- Job: the long sole spring of a prosthetic foot. It carries the forefoot load back to the ankle and returns energy at toe-off.
- Datum: floor under the ankle; x outward, y to the heel, z up.
- Above: a shim of radius 37.5 mm about the axis y 0, z 56, which has to be supported from 10° to 50° behind straight down.
- Two M8 bolts at x ±9.5 point at that axis, 31.5° behind vertical, in sleeves 9.8 mm across. A clamp foot follows the underside.
- Ahead of the shim, a rubber block can bear on the top face and takes about a third of the saddle's moment at ultimate load. It ends near y −66.
- An upright post face stands at y 48.6. Ahead of it a rubber heel bumper, 30 mm wide, stands on the spring's top face from y 35.5 back to the post, and presses on it at heel strike.
- Cover's room: x −38 to 50 at y −105; tip no farther than y −175.
- Load: 1,300 N each step, 3,360 N ultimate, at y −118 on the floor, 23.5° from vertical.
- Wet shoes; 1,500 a year.

The blade must bend far and stay light, so it is carbon-epoxy, good for 900 MPa in bending. Plies are laid up and cured in a heated closed mould, which gives a free choice of taper. The side edges have 1° of draft.

At the saddle the ultimate moment is 362 N m. With the block taking a third, 241 N m is left: 6 × 241,000 / (55 × 6.2²) = 684 MPa, so 6.2 mm is enough. That thickness runs on straight for 35 mm under the block, where I estimate the peak stress at 745–795 MPa, or up to 890 MPa if the load stays at the ball.

From there the blade thins to 3 mm at the ball and 2 mm at the toe, following the falling moment. Just ahead of the block it is 4.8 mm thick and 62 mm wide and sees about 650 MPa.

The toe rises 5 mm. Two 10 mm holes take the sleeves, and the tail ends at y 48.5, just short of the post.

CAD program (build123d, mm):

```python
"""Base spring."""

import math
from build123d import *

ANKLE_Z = 56
LEAN = 3.5  # built for a 10 mm heel, the foot leans back so far on a flat floor
SADDLE_ANGLE = 35  # the saddle bolts lie so far behind the leg's axis
DRAFT = 1
C_OUTER = 35.5
SADDLE_BOLT_X = 9.5
SLEEVE_HOLE = 10
TONGUE = 2
SADDLE_R = C_OUTER + TONGUE
SPRING_SADDLE, SPRING_BALL, SPRING_TOE = 6.2, 3, 2
SADDLE_FROM, SADDLE_TO = -80, -40
SADDLE_RUN = 35  # under the rubber block the spring runs straight on from the saddle with all its plies, and only then tapers
BALL_Y, TOE_Y, TOE_RISE = -118, -172, 5
TAIL_Y, TAIL_BEND, TAIL_RISE, TAIL_BEVEL = 48.5, 15, 8, 3
SPRING_OUTLINE = [(20, 53), (27.5, 35), (31, 10), (33, -18), (37, -47), (43.5, -79), (45, -104), (41.5, -127), (31, -148), (15, -164), (-2, -171),
                  (-18, -164), (-26, -145), (-27, -120), (-23, -92), (-21, -55), (-22, -18), (-24, 12), (-23, 35), (-18, 53)]
BOLT_FACE = 51.5
LEG = Location((0, 0, ANKLE_Z), (-LEAN, 0, 0))
SADDLE = LEG * Rot(SADDLE_ANGLE, 0, 0)
ANKLE = (0, ANKLE_Z)


def polar(r, angle, centre=(0, 0)):
    return (centre[0] + r * math.cos(math.radians(angle)), centre[1] + r * math.sin(math.radians(angle)))


def tan(angle):
    return math.tan(math.radians(angle))


TAIL_CENTRE = polar(SADDLE_R + TAIL_BEND, SADDLE_TO, ANKLE)


def bolt_holes(frame, places, d):
    """Holes that leave the ankle axis along the frame's z."""
    with BuildPart() as holes:
        with BuildSketch(Plane(frame)):
            with Locations(*[(x, 0) for x in places]):
                Circle(d / 2)
        extrude(amount=BOLT_FACE + 5)
    return holes.part


def saddle_holes(frame, d=SLEEVE_HOLE):
    return bolt_holes(frame * Rot(180, 0, 0), [-SADDLE_BOLT_X, SADDLE_BOLT_X], d)


def tail_point(depth, y):
    """The point at y on the straight tail, so deep under its upper face."""
    start = polar(TAIL_BEND - depth, 90 + TAIL_RISE, TAIL_CENTRE)
    return (y, start[1] + (y - start[0]) * tan(TAIL_RISE))


def saddle_curve(depth, start, end_y):
    """The saddle and the tail behind it, so deep under the base spring's upper face."""
    with BuildLine() as curve:
        CenterArc(ANKLE, SADDLE_R + depth, start, SADDLE_TO - start)
        bend = CenterArc(TAIL_CENTRE, TAIL_BEND - depth, 180 + SADDLE_TO, TAIL_RISE - 90 - SADDLE_TO)
        Line(polar(TAIL_BEND - depth, 90 + TAIL_RISE, TAIL_CENTRE), tail_point(depth, end_y))
    return curve.line


def spring_face(depth, ball_z, toe_z, end_y):
    """One face of the base spring from the side: the toe, the rise from the ball, the straight run under the rubber block, the saddle and the tail."""
    root = polar(SADDLE_R + depth, SADDLE_FROM, ANKLE)
    taper = polar(SADDLE_RUN, SADDLE_FROM - 90, root)
    with BuildLine() as face:
        TangentArc((BALL_Y, ball_z), (TOE_Y, toe_z), tangent=(-1, 0))
        Spline((BALL_Y, ball_z), taper, tangents=[(1, 0), polar(1, SADDLE_FROM + 90)])
        Line(taper, root)
        add(saddle_curve(depth, SADDLE_FROM, end_y))
    return face.line


def spring_underside():
    with BuildLine() as under:
        add(spring_face(SPRING_SADDLE, 0, TOE_RISE, TAIL_Y - TAIL_BEVEL))
        Line(tail_point(SPRING_SADDLE, TAIL_Y - TAIL_BEVEL), tail_point(SPRING_SADDLE - TAIL_BEVEL, TAIL_Y))
    return under.line


def spring_side():
    top_end = TAIL_Y - (SPRING_SADDLE - TAIL_BEVEL) * tan(DRAFT)
    with BuildSketch(Plane.YZ) as side:
        with BuildLine():
            add(spring_underside())
            add(spring_face(0, SPRING_BALL, TOE_RISE + SPRING_TOE, top_end))
            Line((TOE_Y, TOE_RISE), (TOE_Y, TOE_RISE + SPRING_TOE))
            Line(tail_point(0, top_end), tail_point(SPRING_SADDLE - TAIL_BEVEL, TAIL_Y))
        make_face()
    return side.sketch


def spring_blank():
    """The base spring as it leaves the mould."""
    with BuildPart() as part:
        for z in (-1, ANKLE_Z):
            inset = z * tan(DRAFT)
            ways = [(Vector(b) - Vector(a)).normalized() for a, b in zip(SPRING_OUTLINE[:1] + SPRING_OUTLINE, SPRING_OUTLINE[1:] + SPRING_OUTLINE[-1:])]
            points = [(x + inset * way.Y, y - inset * way.X) for (x, y), way in zip(SPRING_OUTLINE, ways)]
            with BuildSketch(Plane.XY.offset(z)):
                with BuildLine():
                    Spline(*points)
                    Line(points[-1], points[0])
                make_face()
        loft(ruled=True)
        extrude(spring_side(), amount=60, both=True, mode=Mode.INTERSECT)
    return part.part


with BuildPart() as part:
    add(spring_blank())
    add(saddle_holes(SADDLE), mode=Mode.SUBTRACT)

result = part.part
```
